Between a control panel's lens and its circuit board we need a part that carries the board and keeps every light in its own field. 30,000 a year.

Datum: the panel's centre on the back of the lens. The lens measures 102.5 × 110.5 mm with R 13 corners and is stuck to your part. The case supports your part round an 87 × 94 mm opening with R 14 corners. An opal film of that size, 0.3 mm thick, lies on the lens's back. The board's face is 7 mm below the lens; the board measures 83 × 90 mm, with its centre at y = −0.5.

On the board are:

- six touch springs, 8 mm wide, each with a lamp: x = 0 and ±29.5, y = −13.5 and −38.5
- three lamps: (29, 35.5) and (±38, 14)
- two seven-segment digits at (±9, 25), with bars about 7 × 2 mm on an 11 mm grid
- holes for 2.2 mm self-tapping screws: (−34, 30), (34, 26) and (±15, −26)

The digits must be readable from the side.

Light must not stray from one field to the next, so each key, lamp and digit bar has its own well, from the board up to the film. The bright mouth lies on the film itself, so a bar keeps its shape when seen from the side. White ABS reflects the light up the well, and moulding forms all 23 wells in one shot.

The base is a plate 1.5 mm thick, as large as the lens, which gives a broad rim to glue to lens and case. A recess 0.3 mm deep takes the film. The walls reach 5.5 mm down to the board.

Key wells are 9.1 mm wide, so the 8 mm springs stand free. Each bar's well is 7 × 2.3 mm at the board and narrows slightly upward, so all cores draw toward the board. Square pockets inside the digits avoid thick lumps that would sink. Four bosses with 1.76 mm holes take the board's screws.

The model, in build123d:

```python
"""Light mask. Carries the display board under the lens: an opaque white well for each key, lamp and segment throws its light on the diffuser.
The origin lies on the lens's front, 2 mm above the brief's datum on its back; z points out through the lens"""

from build123d import *

BASE = (Align.CENTER, Align.CENTER, Align.MIN)
DRAFT = 1
FILM = 0.3
LENS, LENS_CORNER, LENS_THICK = (102.5, 110.5), 13, 2
MASK_THICK = 1.5
MASK_DEEP = 5.5
OPENING = (87, 94, 14)
WELL_CORNER = 0.7
KEYS, KEY_SPRING = [(x, y) for y in (-13.5, -38.5) for x in (-29.5, 0, 29.5)], (8, 0.5)
LAMPS, DIGITS_AT, SEGMENT = [(29, 35.5), (-38, 14), (38, 14)], [(-9, 25), (9, 25)], (7, 2, 11)
DISPLAY_SCREWS = [(-34, 30), (34, 26), (-15, -26), (15, -26)]
PILOT_22 = 1.76
RECESS = LENS_THICK + MASK_THICK
SEGMENTS = [(x + dx * SEGMENT[2] / 2, y + dy * SEGMENT[2] / 2, turn) for x, y in DIGITS_AT for dx, dy, turn in ((0, 2, 0), (1, 1, 90), (1, -1, 90), (0, -2, 0), (-1, -1, 90), (-1, 1, 90), (0, 0, 0))]

under = -RECESS
with BuildPart() as mask:
    with BuildSketch(Plane.XY.offset(under)):
        RectangleRounded(*LENS, LENS_CORNER)
    extrude(amount=MASK_THICK)
    with BuildSketch(Plane.XY.offset(-LENS_THICK)):
        RectangleRounded(*OPENING)
        offset(amount=0.3)
    extrude(amount=-FILM, mode=Mode.SUBTRACT)
    with BuildSketch(Plane.XY.offset(under)):
        with Locations(*KEYS):
            Circle(KEY_SPRING[0] / 2 + 1.7)
        with Locations(*LAMPS):
            Circle(3.3)
        with Locations(*DISPLAY_SCREWS):
            Circle(2.4)
        with Locations(*DIGITS_AT):
            RectangleRounded(SEGMENT[2] + SEGMENT[1] + 2.8, 2 * SEGMENT[2] + SEGMENT[1] + 2.8, 3)
    extrude(amount=-MASK_DEEP, taper=DRAFT)
    with BuildSketch(Plane.XY.offset(under - MASK_DEEP)):
        with Locations(*KEYS):
            Circle(KEY_SPRING[0] / 2 + 0.55)
        with Locations(*LAMPS):
            Circle(2.15)
        for x, y, turn in SEGMENTS:
            with Locations((x, y)):
                RectangleRounded(SEGMENT[0], SEGMENT[1] + 0.3, WELL_CORNER, rotation=turn)
    extrude(amount=MASK_DEEP + MASK_THICK, taper=DRAFT, mode=Mode.SUBTRACT)
    with BuildSketch(Plane.XY.offset(under - MASK_DEEP)):
        with Locations(*[(x, y + side * SEGMENT[2] / 2) for x, y in DIGITS_AT for side in (-1, 1)]):
            RectangleRounded(SEGMENT[2] - SEGMENT[1] - 2.8, SEGMENT[2] - SEGMENT[1] - 2.8, WELL_CORNER)
    extrude(amount=MASK_DEEP, taper=DRAFT, mode=Mode.SUBTRACT)
    with Locations(*[(x, y, under - MASK_DEEP) for x, y in DISPLAY_SCREWS]):
        Cylinder(PILOT_22 / 2, MASK_DEEP + 0.4, align=BASE, mode=Mode.SUBTRACT)

result = mask.part
```
